- Two of these hold a curved aluminium nameplate clear of the water tubes that wind round a vacuum pump's steel body. Yearly need: 800.
- Datum: the pump's upright axis. At the post's centre height the body's outside radius is 106.4 mm, and the wall leans inward by 5° toward the top.
- The plate is 0.8 thick. Its back lies on a radius of 118.5, just outside the tubes.
- Each post stands radially between two turns of tube. The nearest tube surface is 5.4 from the post's axis.
- The plate is fixed by a hammered-in grooved pin, 2 mm across, 2.15 over its ridges and 6 long under the head.
- The body is under vacuum and must not be pierced. The plate weighs about 11 g.

The post bridges the 12.1 mm between wall and plate. It is 11.6 long, with both ends sawn square. Its inner end nearly touches the wall at the lower edge, and the lean of the wall opens a gap of about 0.8 at the upper edge, which the weld fills. Shaping the end to the wall would gain nothing for an 11 g plate.

Mild steel bar suits the weld to the steel body. At 8 mm across it leaves 1.4 to the nearest water tube.

The hole is 2 mm, so the pin's 2.15 ridges bite. The pin passes 0.8 of plate and enters 5.2. The hole is 7 deep, so the pin cannot bottom before its head seats. Below the hole 4.6 of solid steel remains to take the hammer blows, and the vacuum wall is not drilled.

The part in CadQuery (millimetres):

```python
"""Post. It lies along z: its outer end, under the plate, is at z = 0, and the pump's axis lies toward -z.

Names that end in _Z are heights over the pump's underside; the bulge is the body's wall behind the plate.
"""

from math import acos, sin, sqrt
import cadquery as cq

BOILER_D = 159
BULGE_D = 216
BULGE_Z = 305
WAIST_R = 135
SHOULDER_R = 385
WAIST_ANGLE = acos(1 - (BULGE_D - BOILER_D) / (4 * WAIST_R))
WAIST_Z = BULGE_Z - 2 * WAIST_R * sin(WAIST_ANGLE)
SOLDER_GAP = 0.1
PLATE_R = 118.5
PLATE_Z = 340
RIVET_D = 2
POST_D, POST_HOLE_H = 8, 7


def bulge_r(z, off):
    """Radius, at height z, of the surface that lies off outside the bulge."""
    if z >= BULGE_Z:
        return BULGE_D / 2 - SHOULDER_R + sqrt((SHOULDER_R + off) ** 2 - (z - BULGE_Z) ** 2)
    if BULGE_Z - z < (WAIST_R + off) * sin(WAIST_ANGLE):
        return BULGE_D / 2 - WAIST_R + sqrt((WAIST_R + off) ** 2 - (z - BULGE_Z) ** 2)
    return BOILER_D / 2 + WAIST_R - sqrt((WAIST_R - off) ** 2 - max(z - WAIST_Z, 0) ** 2)


POST_L = round(PLATE_R - bulge_r(PLATE_Z - POST_D / 2, SOLDER_GAP), 1)

post = (
    cq.Workplane("XY")
    .circle(POST_D / 2)
    .extrude(-POST_L)
    .faces(">Z")
    .workplane()
    .hole(RIVET_D, POST_HOLE_H)
)

result = post
```
